- The forward cross-piece of the electronics chassis in a small submarine's sealed tube (70 mm bore). 20 a year, dry.
- Seen from the bow end of the tube's axis: y to port, z up.
- Two spacer tubes, 5 mm across, at y ±28, z 0. The frame must slide on them.
- Tray: two tabs, 7 x 4 mm, at y ±19.5, z -4. They reach 3.5 mm into the frame.
- Bottom plate: steel, 88 g, with one tab, 12 x 3 mm, at y 0, z -28.5, also 3.5 mm long.
- Battery: 125 g, 34 wide, from z -27 to -8, its long edges rounded to 1.5 mm. It slides through from the bow at every charge.
- Leads pass from the bow to a circuit board above the tray, to starboard of y 4.
- Receiver: 17 wide, 26 high, 8 g, centred at y 13.5, z 12, against the bow face. Its own leads run aft over the frame at z 22.

Everything this frame does lies in one plane, so it is a flat piece, laser-cut from 4 mm acrylic. That just covers the 3.5 mm tabs. A disc of 68.8 mm leaves 0.6 mm to the tube all round.

The battery's bay is 35 mm wide, which guides the pack with half a millimetre each side. To starboard of y 4 the bay is open at the top, and the frame beside it ends at z 5, so leads drop in from above and needn't be threaded. To port it stays up to z 17 as a wing, and the receiver is taped to that.

The tabs' slots have 0.3 mm of play and run into the edges of the bay. Holes of 5.2 mm slide on the spacer tubes, so the chassis can grow without stress.

The bay's lower corners come close to the rim. With a 1.8 mm radius they leave a neck of 2.6 mm, which is little for acrylic. The bottom plate's forward end hangs from this frame, so the necks carry the pack too. They are acceptable because the load is small: even all of pack and plate, 213 g, puts only 1.05 N on each neck, 11 mm inward of the spacer tube's middle. That bends it to under 3 MPa, and acrylic breaks at about 70.

The model, in FreeCAD:

```python
"""Front frame. Open for the pack and its leads; the wing to port carries the receiver.

Here x is the brief's y (to port) and y is its z (up), from the tube's axis; z runs from the aft face toward the bow.
"""

import FreeCAD as App
import Part
from FreeCAD import Vector

TIE_Y = 28
SHEET_T = 4
FRAME_D = 68.8
FRAME_TOP = 5
TAB_PLAY = 0.3
SPACER_TUBE_HOLE = 5.2
TRAY_TOP = -2
TRAY_TAB_W = 7
TRAY_TAB_Y = 19.5
KEEL_PLATE_T = 3
KEEL_PLATE_TOP = -27
KEEL_TAB_W = 12
BAY_W = 35
WING_Y = 4
WING_TOP = 17


def rounded(corners):
    """A sheet-thick block from (x, y, corner radius) points."""
    points = [Vector(x, y, 0) for x, y, r in corners]
    block = Part.Face(Part.makePolygon(points + points[:1])).extrude(Vector(0, 0, SHEET_T))
    for x, y, r in corners:
        if r:
            middle = Vector(x, y, SHEET_T / 2)
            block = block.makeFillet(r, [e for e in block.Edges if e.CenterOfMass.distanceToPoint(middle) < 1e-4])
    return block


def slot(x, y, width, height):
    """A sheet-thick box centred on (x, y)."""
    return Part.makeBox(width, height, SHEET_T, Vector(x - width / 2, y - height / 2, 0))


TIE_HOLES = [(TIE_Y, 0), (-TIE_Y, 0)]


def frame_blank(top):
    """A disc on the spacer tubes, cut off at top. Slots take the tabs of tray and keel plate."""
    # The turn puts the disc's seam in the part that is cut off
    blank = Part.makeCylinder(FRAME_D / 2, SHEET_T).rotated(Vector(0, 0, 0), Vector(0, 0, 1), 90)
    blank = blank.cut(Part.makeBox(FRAME_D, FRAME_D, SHEET_T, Vector(-FRAME_D / 2, top, 0)))
    for x, y in TIE_HOLES:
        blank = blank.cut(Part.makeCylinder(SPACER_TUBE_HOLE / 2, SHEET_T, Vector(x, y, 0)))
    for side in (1, -1):
        blank = blank.cut(slot(side * TRAY_TAB_Y, TRAY_TOP - SHEET_T / 2, TRAY_TAB_W + TAB_PLAY, SHEET_T + TAB_PLAY))
    return blank.cut(slot(0, KEEL_PLATE_TOP - KEEL_PLATE_T / 2, KEEL_TAB_W + TAB_PLAY, KEEL_PLATE_T + TAB_PLAY))


b, floor, roof = BAY_W / 2, KEEL_PLATE_TOP - TAB_PLAY, TRAY_TOP + TAB_PLAY / 2
opening = rounded([(-b, floor, 1.8), (b, floor, 1.8), (b, roof, 0), (WING_Y, roof, 2), (WING_Y, FRAME_D, 0), (-FRAME_D, FRAME_D, 0), (-FRAME_D, FRAME_TOP, 0), (-b, FRAME_TOP, 2)])
frame = frame_blank(WING_TOP).cut(opening).removeSplitter()

result = frame
Part.show(result)
```
